The last gear of a toy robot's wheel drive sits on the plastic wheel axle and turns it at up to 96 rpm, with 0.11 N m at stall in either direction. The axle has a 4 mm square, 4.1 mm long, that ends at a wider shoulder. Counting from that shoulder, a fixed support face lies 4.3 mm away. A 12-tooth PA6 pinion of module 0.6 runs parallel to the axle at 11.4 mm and covers the whole length of the square. The child slides the gear on by hand, and grease is the only care it gets. Two go into each robot, 80,000 a year.

At module 0.6, a centre distance of 11.4 mm and 12 teeth on the pinion leave 26 teeth here. The face is 4 mm wide, which fills the square and keeps 0.3 mm of end play. Tooth load is 0.11 / 0.0078 = 14 N, about 17 MPa at the root, so acetal is ample, and it wears well against a PA6 pinion.

A square hole of 4.12 mm drives the axle both ways without a pin or screw, and it slides on by hand. Between hub and rim a ring-shaped recess, 2 mm deep, thins what would otherwise be a solid 4 mm disc. It evens out the shrinkage, which keeps the teeth round. The teeth are straight, so the gear leaves a plain two-part mould in one pull.

The model, in CadQuery:

```python
"""Axle gear."""

from math import acos, cos, pi, radians, sin, tan
import cadquery as cq

MODULE = 0.6
LAST = 26
BACKLASH = 0.12
AXLE_GEAR_Z = (-7.3, -11.3)
SQUARE = 4


def teeth(count):
    """The outline of an involute spur gear, 20 degrees, with a tooth on +y."""
    pitch = MODULE * count / 2
    base, tip, root = pitch * cos(radians(20)), pitch + MODULE * 0.95, pitch - MODULE * 1.25
    start = max(base, root + 0.1)
    middle = (start + tip) / 2

    def involute(a):
        return tan(a) - a

    def half(r):
        return (pi * MODULE / 2 - BACKLASH) / (2 * pitch) + involute(radians(20)) - involute(acos(min(base / r, 1)))

    def at(r, s, k):
        a = pi / 2 + 2 * pi * k / count + s * half(r)
        return r * cos(a), r * sin(a)

    outline = cq.Workplane("XY").moveTo(*at(root, -1, 0))
    for k in range(count):
        if k > 0:
            outline = outline.lineTo(*at(root, -1, k))
        outline = (
            outline.lineTo(*at(start, -1, k))
            .threePointArc(at(middle, -1, k), at(tip, -1, k))
            .lineTo(*at(tip, 1, k))
            .threePointArc(at(middle, 1, k), at(start, 1, k))
            .lineTo(*at(root, 1, k))
        )
    return outline.close()


part = teeth(LAST).extrude(AXLE_GEAR_Z[1] - AXLE_GEAR_Z[0])

square = (
    cq.Workplane("XY")
    .transformed(rotate=(0, 0, 45))
    .rect(SQUARE + 0.12, SQUARE + 0.12)
    .extrude(-10)
)
groove = (
    cq.Workplane("XY")
    .circle(MODULE * (LAST / 2 - 3.5))
    .circle(SQUARE + 0.2)
    .extrude(-2)
)

result = part.cut(square).cut(groove)
```
